A life-size stage figure stands on steel, and its feet are only dress. Design the left half of a foot. The right half meets it on the plane y = 0.5.

The datum is the centre of a steel disc, on its underside; toe toward −x, z up. The disc is 96 across and 10 thick, and carries the foot. Steel legs rise from it and go down from it, all within a circle of 83; the 3 mm fillet welds that join them to the disc come on top of that. The shins' shells start at z 40, 79 × 78 across on one leg and 87 × 78 on the other. The deck lies at z −62, and the foot should float at least 30 above it.

One foot points straight ahead and the other is turned 72° on its disc; the same halves serve both. Keep the whole foot within 235 ahead of the axis, 75 behind it and 130 in width. It bears its own weight and a knock from a broom. Indoors, painted white, twelve left halves a year.

Twelve a year don't pay for a mould, and the shape curves every way, so the half is sintered in PA12, then filled and painted. The wall is 2.5 mm.

The disc does the holding. A groove 96.8 mm across takes it between two lips about 3 mm thick, with 0.1 mm above and below for adhesive. As disc and groove are round, the foot can be bonded at either angle. An 85 mm hole through top and bottom clears the steel legs by 1 mm. In the lips it wouldn't clear the welds: at a leg's corner a 3 mm fillet reaches 44.5 mm from the axis, which is 2 mm under an upper lip with that hole, and the half couldn't seat. So the hole in both lips is 91 mm, 1 mm clear of the fillets, which leaves 2.5 mm of overlap for the adhesive. The welds run all round, so the right half's designer is asked for the same 91 mm in its lips.

The foot is about 277 mm long and 114 wide at most. Its top lies at z 38, 2 mm under the shin, and its sole 40 mm above the deck.

Splitting it lengthwise lets the halves close round the disc after welding. Lands 5 mm wide thicken the wall along the seam from the hole to the toe, and there this half has a tongue 2 mm thick that stands out 3 mm to line up the painted faces. The heel's short seam has neither: its 2.5 mm walls butt, and the disc lines them up.

The part in CadQuery (millimetres):

```python
"""Foot left. The brief's datum lies at z = 312 here; "front" is the side toward -y, which is the foot's left."""

import math
import cadquery as cq

Y = cq.Vector(0, 1, 0)
GLUE_GAP = 0.1
SHELL_PLAY = 0.4
SOLE_Z = 312
SOLE_D = 96
SOLE_T = 10
WALL, RIB = 2.5, 3
LAND_W, LAND_H, TONGUE, TONGUE_H = 5, 5, (1.5, 3.5), 3  # bonded halves meet on a land inside the wall, with tongue and groove
ANKLE_Z, FOOT_Z = 352, 290
FOOT = [(-212, -50, 50, 291, 350, 2.5), (-130, -54, 54, 290, 349, 2.6), (-70, -55, 55, 290, 346, 2.8), (0, -57, 57, 290, 351, 3.2), (66, -55, 55, 290, 351, 3.2)]  # along the foot
FOOT_TOE, FOOT_HEEL, FOOT_HOLE, FOOT_SEAM = 62, 42, 85, 0.5
LIP_HOLE = 91  # the lips clear the welds between legs and disc


def rod(d, z0, z1):
    return cq.Workplane("XY", origin=(0, 0, z0)).circle(d / 2).extrude(z1 - z0)


def section_through(x, y0, y1, z0, z1, n, mid):
    """The outline across X at x: y0 to y1 wide at height mid, z0 to z1 high. n: 2 an ellipse, 3 full."""
    y, half, edges = (y0 + y1) / 2, (y1 - y0) / 2, []
    turns = [k * math.pi / 400 for k in range(401)]
    rise = [abs(math.sin(t)) ** (2 / n) if 0 < k < 400 else 0 for k, t in enumerate(turns)]
    for high in (z1 - mid, z0 - mid):
        fine = [cq.Vector(x, y + half * math.copysign(abs(math.cos(t)) ** (2 / n), math.cos(t)), mid + high * r) for t, r in zip(turns, rise)]
        run = [0]
        for a, b in zip(fine, fine[1:]):
            run.append(run[-1] + (b - a).Length)
        points = [fine[0]]
        for k in range(1, 12):
            s = run[-1] * k / 12
            i = sum(r <= s for r in run) - 1
            points.append(fine[i] + (fine[i + 1] - fine[i]) * ((s - run[i]) / (run[i + 1] - run[i])))
        points.append(fine[-1])
        ways = [cq.Vector(0, 0, way * high).normalized() * (run[-1] / 12) for way in (1, -1)]
        edges.append(cq.Edge.makeSpline(points, tangents=ways, parameters=list(range(13)), scale=False))
    return cq.Wire.assembleEdges(edges)


def rounded(row, depth):
    """Rows that close an end over depth with a dome."""
    x, y0, y1, z0, z1, n, mid = row
    y, out = (y0 + y1) / 2, []
    for f in (0.12, 0.2, 0.3, 0.4, 0.5, 0.6, 0.7, 0.8, 0.87, 0.93, 0.97, 0.99, 1):
        gone = math.sqrt(1 - f * f)
        out.append((x + depth * (1 - gone), y + (y0 - y) * f, y + (y1 - y) * f, mid + (z0 - mid) * f, mid + (z1 - mid) * f, n, mid))
    return out


def even(rows):
    """Rows at even steps, on curves that pass through the given ones and never overshoot them."""
    steps = [math.hypot(b[0] - a[0], max(abs(v - u) for u, v in zip(a[1:5], b[1:5]))) for a, b in zip(rows, rows[1:])]
    rates = [[(v - u) / h for u, v in zip(a, b)] for a, b, h in zip(rows, rows[1:], steps)]
    slopes = [rates[0], *([2 * p * q / (p + q) if p * q > 0 else 0 for p, q in zip(a, b)] for a, b in zip(rates, rates[1:])), rates[-1]]
    out, count = [], min(max(round(sum(steps) / 20), 14), 30)
    for i in range(count):
        s, k = i * sum(steps) / (count - 1), 0
        while k < len(steps) - 1 and s > steps[k]:
            s, k = s - steps[k], k + 1
        t, h = s / steps[k], steps[k]
        out.append([(1 + 2 * t) * (1 - t) ** 2 * a + t * (1 - t) ** 2 * h * p + t * t * (3 - 2 * t) * b + t * t * (t - 1) * h * q for a, b, p, q in zip(rows[k], rows[k + 1], slopes[k], slopes[k + 1])])
    return out


def lofted(rows, start, end, wall=0):
    """A smooth solid through the rows; with wall, the room inside it. start and end are the depths of the domes that close it."""
    rows = [(*r, (r[3] + r[4]) / 2) for r in rows]
    near = [(rows[max(k - 1, 0)], rows[min(k + 1, len(rows) - 1)]) for k in range(len(rows))]
    rows = [(r[0], *(r[i] + wall * math.hypot(1, (b[i] - a[i]) / (b[0] - a[0])) * (1 if i % 2 else -1) for i in range(1, 5)), *r[5:]) for r, (a, b) in zip(rows, near)]
    for way, depth in ((1, start), (-1, end)):
        first, rest = (rows[0], rows[1:]) if way > 0 else (rows[-1], rows[-2::-1])
        first = (first[0] + way * wall, *first[1:])
        rows = (rounded(first, way * (depth - wall)) + rest)[::way]
    return cq.Workplane(obj=cq.Solid.makeLoft([section_through(*r) for r in even(rows)]))


def seam_lines(room, at):
    """Where the long walls of a room cross its seam: each edge, and the side of it that the room lies on."""
    cross_section = room.intersect(cq.Face.makePlane(5000, 5000, (0, at, 0), (0, -1, 0)))
    walls = [edge for face in cross_section.Faces() for edge in face.Edges() if edge.geomType() == "BSPLINE" and edge.Length() > 50]
    return [(edge, 1 if room.isInside(edge.positionAt(0.5) + edge.tangentAt(0.5).cross(Y)) else -1) for edge in walls]


def along_seam(lines, across, y, short):
    """Strips that follow a seam and end short of its corners; across is measured from the wall inward, y from the seam."""
    strips = []
    for edge, inward in lines:
        length = edge.Length()
        spots = [(short + (length - 2 * short) * k / 16) / length for k in range(17)]
        a, b = (
            cq.Edge.makeSpline([edge.positionAt(t) + edge.tangentAt(t).cross(Y) * (inward * by) + Y * y[0] for t in spots])
            for by in across
        )
        outline = cq.Wire.assembleEdges([
            a,
            cq.Edge.makeLine(a.endPoint(), b.endPoint()),
            b,
            cq.Edge.makeLine(b.startPoint(), a.startPoint()),
        ])
        strips.append(cq.Solid.extrudeLinear(cq.Face.makeFromWires(outline), Y * (y[1] - y[0])))
    return strips


# the room inside the foot, less the lands along its seam
room = (
    lofted(FOOT, FOOT_TOE, FOOT_HEEL, WALL)
    .cut(rod(SOLE_D + 30, SOLE_Z - RIB, SOLE_Z + SOLE_T + RIB))
    .cut(rod(FOOT_HOLE - 2, FOOT_Z - 1, ANKLE_Z + 1))
)
seam = seam_lines(room.val(), FOOT_SEAM)
lands = along_seam(seam, (-2 * LAND_W, LAND_W), (-LAND_H, LAND_H), 6)
hollow = cq.Workplane(obj=room.val().cut(*lands))

shell = (
    lofted(FOOT, FOOT_TOE, FOOT_HEEL)
    .cut(hollow)
    .cut(rod(FOOT_HOLE, FOOT_Z - 1, ANKLE_Z + 1))
    .cut(rod(LIP_HOLE, SOLE_Z - RIB - 1, SOLE_Z + SOLE_T + RIB + 1))
    .cut(rod(SOLE_D + 2 * SHELL_PLAY, SOLE_Z - GLUE_GAP, SOLE_Z + SOLE_T + GLUE_GAP))
)

# the front half, with a tongue along the seam's lines
front = cq.Workplane("XY").box(2000, 500, 3500, centered=False).translate((-1000, FOOT_SEAM - 500, -1000))
result = shell.intersect(front)
for tongue in along_seam(seam, TONGUE, (-1, TONGUE_H), 13):
    result = result.union(cq.Workplane(obj=tongue))
```
